- The bridge of a dispensing robot: carries the rails and screw on which the head travels.
- Datum: screw axis at mid-length; x along, y to the rear, z up.
- Two 15 mm rails, 620 long, centred on x = 42, y = ±46, M4 every 60 mm. They and the screw's two end blocks stand at z = −19.
- The carriage reaches y = ±64.5 between z = 5 and 17.5. A cover lies in front at z = 18.5.
- A 60 mm square motor sits on the axis, left of x = −304; its mount's flange, also 60 mm square, reaches x = −294.
- Supports under z = −31, from |x| = 202 outwards, y = −74 to −8: M6 threads at (±218, −59.5), (±218, −21), (±272, −21), (±335, −59.5); 4 mm dowels at (±245, −28). Their spacing varies slightly.
- Screw's end blocks: left, M4 at x = −286 and −260, y = ±22, and 4 mm dowels at (−244, ±20); right, M4 at (364, ±25) and 4 mm dowels at (364, ±17).
- Outer covers: M4 in the front face at x = −358, −310 and 350, z = −23, and in the rear face at x = −260, −70, 120 and 310, z = −24. A limit switch stands on an M3 thread at (−275, 58).
- Cables rise through both ends, at |x| = 354 to 368, y = 40 to 68.
- Load: 100 N, 130 mm forward. Sag at mid-span under 0.05 mm.
- 150 a year.

Cut from solid, this channel would start as a 14 kg block and end at 3.9 kg. At 150 a year, about 112 m of profile, an extrusion die is the better way. The rail and block seats are then milled 1 mm into the floor in one setting, so they share a level.

The floor is 13 mm thick and the walls 5.5 mm, with 1 mm between carriage and wall. The section's 190,000 mm⁴ over the free 404 mm gives 100 × 404³ / (48 × 69,000 × 190,000) = 0.01 mm of sag. An open channel does twist under the forward load; I accept that for access from above. Its shear centre lies about 28 mm in front of the axis, which leaves a lever of 102 mm. The channel's torsion constant is about 100,000 mm⁴. The two steel rails bolted along it have about 3,500 mm⁴ each at three times the shear modulus, which makes about 120,000 mm⁴ together. Each half turns by 100 × 102 / 2 × 202 / (26,000 × 120,000) = 0.00033 rad, which lowers the load by another 0.034 mm. That makes 0.044 mm in all, under the limit of 0.05 mm, but only with the rails screwed down: the bare channel would reach 0.051 mm.

The floor is cut away at the left end, because the motor reaches 30 mm below the axis. Both rear corners are open for the cables.

The left dowel fits a hole and the right one a 6 mm slot, so the beam is squared whatever the supports' spacing.

The model, in CadQuery:

```python
"""X beam. An extruded channel; the seats of the rails and of the screw's blocks are milled to one level."""

import cadquery as cq


def both(v):
    return (-v, v)


def grid(xs, ys):
    """Every point that these coordinates make."""
    xs, ys = ([v] if isinstance(v, (int, float)) else v for v in (xs, ys))
    return [(x, y) for x in xs for y in ys]


def row(first, pitch, count):
    return [first + k * pitch for k in range(count)]


def shifted(points, x=0, y=0):
    return [(p[0] + x, p[1] + y) for p in points]


PITCH = {3: 0.5, 4: 0.7, 5: 0.8, 6: 1, 8: 1.25, 10: 1.5}
CLEAR = {3: 3.4, 4: 4.5, 5: 5.5, 6: 6.6, 8: 9, 10: 11}
COUNTERBORE = {3: 6.5, 4: 8, 5: 10, 6: 11, 8: 14.5}
DOWEL_PRESS = 3.98
DOWEL_SLIP = 4.02
LEAD_IN = 0.5
GUIDE_15 = dict(length=620, pitch=60, holes=11)
SWITCH_HOLE = -4
X_AXIS_H = 31
BEAM_HALF, BEAM_SIDE, BEAM_WALL, BEAM_FLOOR, BEAM_TOP = 373.5, 71, 5.5, -18, 18.5
BEAM_GROOVES = (-11, 2, 10)
BEAM_SCREWS, BEAM_DOWEL, BEAM_SLOT = [(218, -59.5), (218, -21), (272, -21), (335, -59.5)], (245, -28), (6, 6)  # slot: length, depth
X_RAIL_X, X_RAIL_Y, X_RAIL_Z = 42, 46, -19
X_SHOULDER = -234
X_SCREW_L = 591
X_HOUSING_L = 70
X_END_HALF = 31
X_HOUSING_SCREWS, X_HOUSING_DOWELS = grid((-52, -26), both(22)), grid(-10, both(20))
X_END_SCREWS, X_END_DOWELS = grid(7, both(25)), grid(7, both(17))
X_LEFT_SWITCH = (-271, 58)
BRIDGE_REAR_SCREWS = grid(row(-260, 190, 4), -24)  # x, z
BRIDGE_FRONT_SCREWS = grid((-358, -310, 350), -23)


def pocket(xs, ys, zs, r):
    """A block between limits; its upright edges have the radius r."""
    return (
        cq.Workplane("XY", origin=(xs[0], ys[0], zs[0]))
        .box(xs[1] - xs[0], ys[1] - ys[0], zs[1] - zs[0], centered=False)
        .edges("|Z")
        .fillet(r)
    )


def tapped(body, plane, points, m, depth):
    """Blind threads, drilled three pitches deeper."""
    return (
        body.copyWorkplane(plane)
        .pushPoints(points)
        .cboreHole(round(m - PITCH[m], 1), m, depth, depth + 3 * PITCH[m])
    )


def rail_holes(guide):
    return row(-guide["pitch"] * (guide["holes"] - 1) / 2, guide["pitch"], guide["holes"])


BEAM_SECTION = [(-BEAM_SIDE, -X_AXIS_H), (BEAM_SIDE, -X_AXIS_H), (BEAM_SIDE, 4), (BEAM_SIDE - BEAM_WALL, 4), (BEAM_SIDE - BEAM_WALL, BEAM_FLOOR),
                (BEAM_WALL - BEAM_SIDE, BEAM_FLOOR), (BEAM_WALL - BEAM_SIDE, BEAM_TOP), (-BEAM_SIDE, BEAM_TOP),
                *[(dy - BEAM_SIDE, z + dz) for z in BEAM_GROOVES[::-1] for dy, dz in ((0, 1), (1, 0.5), (1, -0.5), (0, -1))]]
X_DRIVE_DOWELS = shifted(X_HOUSING_DOWELS, X_SHOULDER) + shifted(X_END_DOWELS, X_SHOULDER + X_SCREW_L)
X_DRIVE_SCREWS = shifted(X_HOUSING_SCREWS, X_SHOULDER) + shifted(X_END_SCREWS, X_SHOULDER + X_SCREW_L)

floor = (-X_AXIS_H, BEAM_TOP)
deep = BEAM_FLOOR + X_AXIS_H

beam = cq.Workplane("YZ", origin=(-BEAM_HALF, 0, 0)).polyline(BEAM_SECTION).close().extrude(2 * BEAM_HALF)

for y in both(X_RAIL_Y):
    beam = beam.cut(pocket([X_RAIL_X + v for v in both(GUIDE_15["length"] / 2 + 7)], (y - 7.55, y + 7.55), (X_RAIL_Z, BEAM_FLOOR), 6))
for xs in ((-BEAM_HALF - 20, X_SHOULDER + 6), (X_SHOULDER + X_SCREW_L - 8, BEAM_HALF + 20)):
    beam = beam.cut(pocket(xs, both(X_END_HALF + 2), (X_RAIL_Z, BEAM_FLOOR), 6))
beam = beam.cut(pocket((-BEAM_HALF - 20, X_SHOULDER - X_HOUSING_L + 11), (-37, 90), floor, 6))  # room for motor and cables
beam = beam.cut(pocket((X_RAIL_X + GUIDE_15["length"] / 2, BEAM_HALF + 20), (X_END_HALF + 1, 90), floor, 6))

floor_plane = cq.Workplane("XY", origin=(0, 0, BEAM_FLOOR))
seat_plane = cq.Workplane("XY", origin=(0, 0, X_RAIL_Z))
dowel_plane = cq.Workplane(cq.Plane(origin=(-BEAM_DOWEL[0], BEAM_DOWEL[1], -X_AXIS_H), xDir=(1, 0, 0), normal=(0, 0, -1)))

beam = (
    beam.copyWorkplane(floor_plane)
    .pushPoints([(side * x, y) for x, y in BEAM_SCREWS for side in (-1, 1)])
    .cboreHole(CLEAR[6], COUNTERBORE[6], 7.5, deep)
)
beam = beam.copyWorkplane(dowel_plane).pushPoints([(0, 0)]).cskHole(DOWEL_SLIP, DOWEL_SLIP + 2 * LEAD_IN, 90, deep)
# the right dowel only squares the beam, whatever the columns' spacing
beam = beam.cut(
    cq.Workplane("XY", origin=(*BEAM_DOWEL, -X_AXIS_H)).slot2D(BEAM_SLOT[0], DOWEL_SLIP).extrude(BEAM_SLOT[1])
)
beam = beam.copyWorkplane(seat_plane).pushPoints(X_DRIVE_DOWELS).cskHole(DOWEL_PRESS, DOWEL_PRESS + 2 * LEAD_IN, 90, deep)
beam = (
    beam.copyWorkplane(floor_plane)
    .pushPoints(grid([X_RAIL_X + x for x in rail_holes(GUIDE_15)], both(X_RAIL_Y)) + X_DRIVE_SCREWS)
    .hole(4, deep)
)
beam = (
    beam.copyWorkplane(floor_plane)
    .pushPoints([(X_LEFT_SWITCH[0] + SWITCH_HOLE, X_LEFT_SWITCH[1])])
    .hole(3, deep)
)
beam = tapped(beam, cq.Workplane("XZ", origin=(0, -BEAM_SIDE, 0)), BRIDGE_FRONT_SCREWS, 4, 8)
beam = tapped(beam, cq.Workplane("ZX", origin=(0, BEAM_SIDE, 0)), [(z, x) for x, z in BRIDGE_REAR_SCREWS], 4, 8)

result = beam
```
